A mower's tail box holds lead batteries and electronics, and needs a removable back and lid that carries the operator's panel; 800 are needed a year. With x forward, z up from the ground and y from the middle plane, the side plates' inner faces lie at y ±307. Their edges, which the cover meets flush, run from (-470, 298) to (-470, 509), (-422, 567) and then level, with 4 mm corner radii; the box floor ends at x -467.5, and its front wall has its front face at x -303 and its top at z 564. The cover stands in rain, must let battery gas out at the top, and takes a 45 x 26 mm snap-in meter, five 16 mm buttons or sockets and a 22 mm stop button for gloved hands. Ten M6 bolts hold it, four through each side plate and two through the floor; they enter tapped tabs, separate pieces that are welded inside the cover after folding.

Gas has to leave at the front edge where rain wants to enter. The lid therefore passes 1 mm above the front wall and turns down 16 mm at x -297. That leaves a 4 mm gap in front of the wall, overlapped by 13 mm.

The cover is one piece of 2 mm DC01, laser cut and folded three times, with no seam across the top. A 2 mm inside radius gives the 4 mm outside corners of the side plates. At 613 mm wide it has 0.5 mm of room on each side, and its back clears the floor's edge by 0.5 mm. The side gaps are open to rain from above, so the box is not sealed: what seeps in there drains by the gap at the floor's edge, which must be kept clear.

The panel sits on the 75 mm slope, where it can be read from above. All its openings lie in that one flat strip and are cut before folding: 45.5 x 26.5 mm for the meter, five of 16.2 mm and one of 22.3 mm. The stop button has the left end, 75 mm from its neighbour, so that a glove finds it alone.

CAD program (FreeCAD, mm):

```python
"""Rear cover."""

import math
import FreeCAD as App
import Part
from FreeCAD import Vector

COVER_T = 2
TOP = 567
TAIL_X = -470
INNER_Y = 307
COVER_W = 2 * INNER_Y - 1
LIP = 16
LID_X = -297
SLOPE_TOP_X = -422
SLOPE_FOOT_Z = 509
FLOOR_Z = 298
PANEL_METER_Y, PANEL_BUTTON_Y, PANEL_SOCKET_Y, PANEL_STOP_Y = -238, (-155, 15, 100, 180), -80, 255
SLOPE_NORMAL = math.degrees(math.atan2(SLOPE_TOP_X - TAIL_X, SLOPE_FOOT_Z - TOP))
SLOPE_MIDDLE = ((SLOPE_TOP_X + TAIL_X) / 2, (TOP + SLOPE_FOOT_Z) / 2)


def outline(*corners):
    """A closed outline through corners (x, y) or (x, y, radius)."""
    points = [Vector(c[0], c[1], 0) for c in corners]
    bends = []
    for i, (c, p) in enumerate(zip(corners, points)):
        r = c[2] if len(c) > 2 else 0
        if not r:
            bends.append((p, None, p))
            continue
        a = (points[i - 1] - p).normalize()
        b = (points[(i + 1) % len(points)] - p).normalize()
        half = a.getAngle(b) / 2
        middle = p + (a + b).normalize() * (r / math.sin(half) - r)
        bends.append((p + a * (r / math.tan(half)), middle, p + b * (r / math.tan(half))))
    edges = []
    for (start, middle, end), following in zip(bends, bends[1:] + bends[:1]):
        if middle is not None:
            edges.append(Part.Arc(start, middle, end).toShape())
        edges.append(Part.LineSegment(end, following[0]).toShape())
    return Part.Face(Part.Wire(edges))


def bent(t, *corners):
    """The edge of a folded sheet, t thick to the right of corners (x, y) or (x, y, inside radius)."""
    ways = [Vector(b[0] - a[0], b[1] - a[1], 0).normalize() for a, b in zip(corners, corners[1:])]
    face, back = [], []
    for c, a, b in zip(corners, ways[:1] + ways, ways + ways[-1:]):
        turn, r = a.cross(b).z, c[2] if len(c) > 2 else t
        mitre = Vector(a.y + b.y, -a.x - b.x, 0) * (t / (1 + a.dot(b)))
        near, far = (0, 0) if abs(turn) < 1e-9 else (r, r + t) if turn > 0 else (r + t, r)
        face.append((c[0], c[1], near))
        back.append((c[0] + mitre.x, c[1] + mitre.y, far))
    return outline(*face, *back[::-1])


profile = bent(COVER_T, (TAIL_X, FLOOR_Z), (TAIL_X, SLOPE_FOOT_Z), (SLOPE_TOP_X, TOP), (LID_X, TOP), (LID_X, TOP - LIP))
profile = profile.rotated(Vector(0, 0, 0), Vector(1, 0, 0), 90).translated(Vector(0, COVER_W / 2, 0))
cover = profile.extrude(Vector(0, -COVER_W, 0))

# Panel frame: x up the slope, y across the cover, z out of the sheet
panel = App.Placement(Vector(SLOPE_MIDDLE[0], 0, SLOPE_MIDDLE[1]), App.Rotation(Vector(0, 1, 0), 90 - SLOPE_NORMAL))
bottom, depth = -COVER_T - 1, COVER_T + 2
holes = [Part.makeBox(26.5, 45.5, depth, Vector(-26.5 / 2, PANEL_METER_Y - 45.5 / 2, bottom))]
for y in (*PANEL_BUTTON_Y, PANEL_SOCKET_Y):
    holes.append(Part.makeCylinder(16.2 / 2, depth, Vector(0, y, bottom)))
holes.append(Part.makeCylinder(22.3 / 2, depth, Vector(0, PANEL_STOP_Y, bottom)))
for hole in holes:
    cover = cover.cut(hole.transformed(panel.toMatrix()))

result = cover
Part.show(result)
```
